- Tread of a robotic mower's driven wheel, on wet grass and banks of 20°, now and then on paving.
- Sits on a polypropylene rim 47 mm wide and 211 mm in diameter at its largest, 30 mm from the inner face; the rim tapers by 0.6° both ways from there.
- Axle height above the ground: 120 mm.
- A fixed liner surrounds the upper half of the wheel at a radius of 127.5 mm.
- Load: up to 48 N on the ground; torque 3.5 N m steady, 7 N m peak, both ways.
- Must not creep on the rim or come off. Sun, frost, fertiliser.
- 60,000 a year.

A separate rubber tyre would need a bead or glue against creep. A thermoplastic elastomer injected round the polypropylene rim bonds to it instead. The peak torque is only 7,000 / 105.5 = 66 N at a bonded face of some 31,000 mm².

The band is 4 mm thick, and lugs rise 10.5 mm above it to the 120 mm radius. That leaves 7.5 mm to the liner. Each lug narrows from 9.4 mm where it leaves the band to 6 mm at its tip, with rounded edges, so that it bites but sheds soil.

There are two rows of 16 lugs, staggered by half a pitch. One row of 16 across the full width would let the wheel drop about 2 mm between lugs on paving; staggered, it drops less than 0.6 mm. The mould parts between the rows, and the lugs become slightly smaller toward both sides so that each half draws off.

The part in CadQuery (millimetres):

```python
"""Tyre."""

import math
import cadquery as cq

TYRE_W = 47
TYRE_R, LUG_R, LUGS, LUG_ROOT, LUG_TIP = 109.5, 120, 16, 10, 6
RIM_R = 105.5
RIM_WEB_Z = 30


def tan(degrees):
    return math.tan(math.radians(degrees))


def turned(profile):
    """A solid of revolution about z from (r, z) points."""
    return cq.Workplane("XZ").polyline(profile).close().revolve(360, (0, 0, 0), (0, 1, 0))


def section(less):
    points = [
        (TYRE_R - 2, less - LUG_ROOT / 2),
        (LUG_R - less, less - LUG_TIP / 2),
        (LUG_R - less, LUG_TIP / 2 - less),
        (TYRE_R - 2, LUG_ROOT / 2 - less),
    ]
    return cq.Sketch().polygon([*points, points[0]]).vertices(">X").fillet(1.2)


RIM_OUTSIDE = [(RIM_R - RIM_WEB_Z * tan(0.6), 0), (RIM_R, RIM_WEB_Z), (RIM_R - (TYRE_W - RIM_WEB_Z) * tan(0.6), TYRE_W)]

middle = TYRE_W / 2
tyre = turned([*RIM_OUTSIDE[::-1], (TYRE_R - 0.5, 0), (TYRE_R, middle), (TYRE_R - 0.5, TYRE_W)])
for edge, stagger in ((TYRE_W, 0), (0, 0.5)):  # two staggered rows of lugs
    one = (
        cq.Workplane("XY")
        .placeSketch(
            section(0).moved(cq.Location(cq.Vector(0, 0, middle))),
            section(0.4).moved(cq.Location(cq.Vector(0, 0, edge))),
        )
        .loft(ruled=True)
    )
    for k in range(LUGS):
        tyre = tyre.union(one.rotate((0, 0, 0), (0, 0, 1), (k + stagger) * 360 / LUGS))

result = tyre
```
